Two of these close the ends of a positioning stage's bed, 600 a year, and each stops the carriage if the servo fails. The bed is 174 mm wide and 52 high, on a foot 163 wide, to which its sides draw in straight from 32 mm up, with that knee rounded to a radius of 80 mm; from its underside and centreline, it offers M6 threads at y/z ±43/30, ±63/31.5 and ±73/12. A rubber strip 130 x 8 mm, centred at z 64.2 on the inner face, brings in up to 23 kN; a flat cover lies on top at z 70.5, with M3 screws at y ±22, 12 mm from the inner face; grease nipples point at the plate at y ±49, z 54.5; and a cable chain's bracket needs M4 threads outside at y ±22, z 25 and 45.

The impact sets the thickness. It acts 34 mm above the upper screws, so the plate bends with 23,000 x 34 = 0.78 kNm. At 20 mm thick, with the four counterbores counted as missing, that gives about 90 MPa, a third of the yield of 6061-T6. If the plate tips about its lower edge, each upper screw takes up to 12 kN, a little over half of what an M6 of class 12.9 bears.

I mill it from plate, to the bed's outline. Its lower edge ends at z 0.8, so the bed's feet alone touch the table. The strip sits in a pocket 2.5 mm deep and 135 x 8.3 mm, which locates it for gluing and leaves 2.5 mm at each end.

The M6 heads sink 6.5 mm, so nothing adds to the length. Two 7 mm holes let a grease gun reach the nipples with the plate in place.

CAD program (CadQuery, mm):

```python
"""End plate."""

import math

import cadquery as cq

PITCH = {2: 0.4, 3: 0.5, 4: 0.7, 5: 0.8, 6: 1}
CLEAR = {2: 2.4, 3: 3.4, 4: 4.5, 6: 6.6}
COUNTERBORE = {4: (8, 4.5), 6: (11, 6.5)}
RUN_OUT = 2.5  # pitches of drilled hole under a blind thread
SMALL_R = 2.2
BASE_L = 506
BASE_W = 174
FOOT_W = 163
KNEE_Z = 32
KNEE_R = 80
SEAT_Z = 36
END_T, END_H, END_CORNER = 20, 70.5, 2
END_LIFT = 0.8  # the plates end above the base's feet
END_HOLES = [(s * y, z) for s in (-1, 1) for y, z in ((63, 31.5), (43, 30), (73, 12))]
CHAIN_TAP = 6
COVER_TAP = 8
CHAIN_HOLES = [(y, z) for y in (-22, 22) for z in (25, 45)]  # for a cable chain's bracket
COVER_HOLE_X = 265
COVER_HOLE_Y = 22
END_COVER_HOLES = [(COVER_HOLE_X - BASE_L / 2, s * COVER_HOLE_Y) for s in (-1, 1)]
BUMPER_W = 130
BUMPER_H = 8
BUMPER_Z = 64.2
BUMPER_SINK = 2.5
BUMPER_SEAT = (BUMPER_W + 5, BUMPER_H + 0.3)
RAIL_Y = 49
NIPPLE_Z = 18.5
GREASE_D, GREASE_HOLES = 7, [(s * RAIL_Y, SEAT_Z + NIPPLE_Z) for s in (-1, 1)]  # a grease gun reaches the nipples through the end plates


def tap_blind(part, points, size, depth):
    return (
        part.pushPoints(points)
        .hole(size, depth)
        .pushPoints(points)
        .hole(size - PITCH[size], depth + RUN_OUT * PITCH[size])
    )


def flank_outline(height, corner, lift=0):
    """The section that base and end plates share: upright sides that draw in toward the foot."""
    side = BASE_W / 2
    foot = (FOOT_W + (BASE_W - FOOT_W) * lift / KNEE_Z) / 2
    lean = math.atan2((BASE_W - FOOT_W) / 2, KNEE_Z)
    reach = KNEE_R * math.tan(lean / 2)  # from the knee to either end of its arc
    knee_y = side - reach * math.sin(lean)
    knee_z = KNEE_Z - reach * math.cos(lean)
    return (
        cq.Workplane("YZ")
        .moveTo(foot, lift)
        .lineTo(knee_y, knee_z)
        .tangentArcPoint((side, KNEE_Z + reach), relative=False)
        .lineTo(side, height - corner)
        .lineTo(side - corner, height)
        .lineTo(corner - side, height)
        .lineTo(-side, height - corner)
        .lineTo(-side, KNEE_Z + reach)
        .tangentArcPoint((-knee_y, knee_z), relative=False)
        .lineTo(-foot, lift)
        .close()
    )


right = cq.Workplane("YZ", origin=(END_T, 0, 0))
top = cq.Workplane("XY", origin=(0, 0, END_H))

bumper_seat = (
    cq.Workplane("YZ", origin=(0, 0, BUMPER_Z))
    .rect(BUMPER_SEAT[0] - 2 * SMALL_R, BUMPER_SEAT[1] - 2 * SMALL_R)
    .offset2D(SMALL_R)
    .extrude(BUMPER_SINK)
)

plate = (
    flank_outline(END_H, END_CORNER, END_LIFT)
    .extrude(END_T)
    .cut(bumper_seat)
    .copyWorkplane(right)
    .pushPoints(END_HOLES)
    .cboreHole(CLEAR[6], *COUNTERBORE[6])
    .pushPoints(GREASE_HOLES)
    .hole(GREASE_D)
)
plate = tap_blind(plate, CHAIN_HOLES, 4, CHAIN_TAP)
plate = tap_blind(plate.copyWorkplane(top), END_COVER_HOLES, 3, COVER_TAP)

result = plate
```
